Please design the lengthwise member in the middle of a double folding bed. Two rows of sprung slats meet on it, so it is the most heavily loaded rail.

Lengths are from the bed's middle, heights from the rear of the front panels. The end rails' inner faces are at ±993.5; a 6 mm steel plate, fixed to each end of your part, bolts to them. Slat holders clip to both flanks, 18 a side at 105 mm pitch, each by two 9.6 mm snap pegs 32 mm apart at height 40. Front panels are fixed to it with 4.2 mm screws at −923.5, −603.5, −402.5, −82.5, 118.5, 438.5, 639.5 and 959.5, driven from the mattress side. The mattress begins at height 59.

Worst load: two people, 1,800 N, on one spot at mid-length. Dry room. 1,000 a year.

The end plates leave a length of 1,975 mm, and 1,800 N in its middle gives 889 N·m. The weak section is at the panel screws near mid-length, where the front and rear walls are both drilled. In 50 x 25 x 2 tube the stress there would be about 350 MPa, which is the yield of S355. At 50 x 40 x 2 it falls to about 230, so I take that.

The tube is sawn, drilled in a jig, welded to its end plates and powder coated. Its 50 mm height leaves 9 mm below the mattress.

Each panel screw clamps only the front wall, through a 5.5 mm hole, and is driven through an 11 mm hole in the wall behind. Tightening it can't crush the tube. The 10 mm peg holes lie opposite each other on the two flanks, and at height 40 they stay clear of the rounded corner.

The part in CadQuery (millimetres):

```python
"""Centre rail."""

import cadquery as cq

HEIGHT = 2180
BOARD = 18
PLINTH_H, GAP, FRONTS = 70, 4, 4
CEILING = HEIGHT - BOARD
FRONT_H = (CEILING - PLINTH_H - 2 * GAP) / FRONTS
FRONT_ZS = [PLINTH_H + GAP + (i + 0.5) * FRONT_H for i in range(FRONTS)]
MATTRESS_L = 2000
BED_Z = 1098
RAIL_W = 25
CENTRE_W = 40
RAIL_H = 50
RAIL_WALL = 2
RAIL_R = 4
TAB_T = 6
SCREW_ACCESS = 11
FRONT_SCREW_PITCH, FRONT_SCREW_HOLE = 320, 5.5  # wide holes let the panels be aligned
GUARD_D = 12
SLAT_ROWS = 18
SLAT_PITCH = 105
SLAT_Y = 58
PEG_HOLE = 10
PEG_PITCH = 32
END_U = (MATTRESS_L + GUARD_D) / 2  # end rails from the middle of the bed
CENTRE_RAIL_L = 2 * (END_U - TAB_T) - RAIL_W
SLAT_US = [SLAT_PITCH * (i - (SLAT_ROWS - 1) / 2) for i in range(SLAT_ROWS)]
FRONT_SCREW_ZS = [z + s * FRONT_SCREW_PITCH / 2 for z in FRONT_ZS for s in (-1, 1)]
BOTH = (-1, 1)  # left and right, or head and foot


def rail(length, width=RAIL_W):
    bore = (
        cq.Workplane("XY", origin=(0, 0, RAIL_H / 2))
        .box(length, width - 2 * RAIL_WALL, RAIL_H - 2 * RAIL_WALL)
        .edges("|X")
        .fillet(RAIL_R - RAIL_WALL)
    )
    return (
        cq.Workplane("XY", origin=(0, 0, RAIL_H / 2))
        .box(length, width, RAIL_H)
        .edges("|X")
        .fillet(RAIL_R)
        .cut(bore)
    )


screw_points = [(z - BED_Z, 0) for z in FRONT_SCREW_ZS]
peg_points = [(u + s * PEG_PITCH / 2, SLAT_Y - BOARD) for u in SLAT_US for s in BOTH]

screw_holes = cq.Workplane("XY").pushPoints(screw_points).circle(FRONT_SCREW_HOLE / 2).extrude(RAIL_R)
access_holes = (
    cq.Workplane("XY", origin=(0, 0, RAIL_H))
    .pushPoints(screw_points)
    .circle(SCREW_ACCESS / 2)
    .extrude(-RAIL_R)
)
peg_holes = cq.Workplane("XZ").pushPoints(peg_points).circle(PEG_HOLE / 2).extrude(CENTRE_W, both=True)

result = rail(CENTRE_RAIL_L, CENTRE_W).cut(screw_holes).cut(access_holes).cut(peg_holes)
```
